Stones must not leave a mower's cutting deck sideways. The skirts close its left and right sides, and I want one part number for both.

The deck plate runs from x −225 (rear) to x 480 (front), with its edges at y ±406 mm. Its front corners are rounded to 110 mm. Folded lips close the ends and stop at y ±283. Plate and lips are 3 mm steel, and the skirt is welded to both.

Blades sweep a radius of 205 mm about x 240, y 195 on the left and x 90, y −195 on the right. Their lower face runs 41 mm below the plate's underside. ISO 5395 asks for a guard that ends at least 3 mm below them.

Expect bumps of 3 g, wet grass and 800 skirts a year, without press tools.

One strip can follow the whole side, so it has no joint between one lip and the other. It is 3 mm S235, the same as its neighbours, which makes the welds even. The laser cuts it flat; the rear corner is folded and the front one rolled to 107 mm inside.

The strip is 44 mm high: 41 mm down to the blades and the 3 mm that the standard asks. Its inner face stands at y 403, and the blade circle reaches 400, so 3 mm remain at the closest place. The weldment must be held true there.

Both ends run round to y 283 and butt against the lips. A slit there would leave the rim open and load the plate's corners; welded up, skirts and lips form one closed band.

The section is the same from top to bottom and has no holes. Turned over, the left skirt is the right one.

CAD program (CadQuery, mm):

```python
"""Deck skirt. The left skirt; turned over it is the right one. x and y are the deck's; z = 0 is the strip's mid-height, 22 below the plate's underside."""

import cadquery as cq

DECK_T = 3
DECK_Y = 406
DECK_REAR = -225
DECK_FRONT = 480
DECK_CORNER = 110
SKIRT_H, MOUTH_Y = 44, 286  # skirts and lips end 3 below the blades all round, as ISO 5395 asks

REAR_CORNER = 2 * DECK_T  # the inside radius is the sheet's thickness

lip_end = MOUTH_Y - DECK_T  # its ends are butt-welded to the lips, so the deck's rim is one closed band
skirt = (
    cq.Workplane("XY")
    # outer face, front to rear
    .moveTo(DECK_FRONT, lip_end)
    .lineTo(DECK_FRONT, DECK_Y - DECK_CORNER)
    .tangentArcPoint((DECK_FRONT - DECK_CORNER, DECK_Y), relative=False)
    .lineTo(DECK_REAR + REAR_CORNER, DECK_Y)
    .tangentArcPoint((DECK_REAR, DECK_Y - REAR_CORNER), relative=False)
    .lineTo(DECK_REAR, lip_end)
    # inner face, rear to front
    .lineTo(DECK_REAR + DECK_T, lip_end)
    .lineTo(DECK_REAR + DECK_T, DECK_Y - REAR_CORNER)
    .tangentArcPoint((DECK_REAR + REAR_CORNER, DECK_Y - DECK_T), relative=False)
    .lineTo(DECK_FRONT - DECK_CORNER, DECK_Y - DECK_T)
    .tangentArcPoint((DECK_FRONT - DECK_T, DECK_Y - DECK_CORNER), relative=False)
    .lineTo(DECK_FRONT - DECK_T, lip_end)
    .close()
    .extrude(SKIRT_H / 2, both=True)
)

result = skirt
```
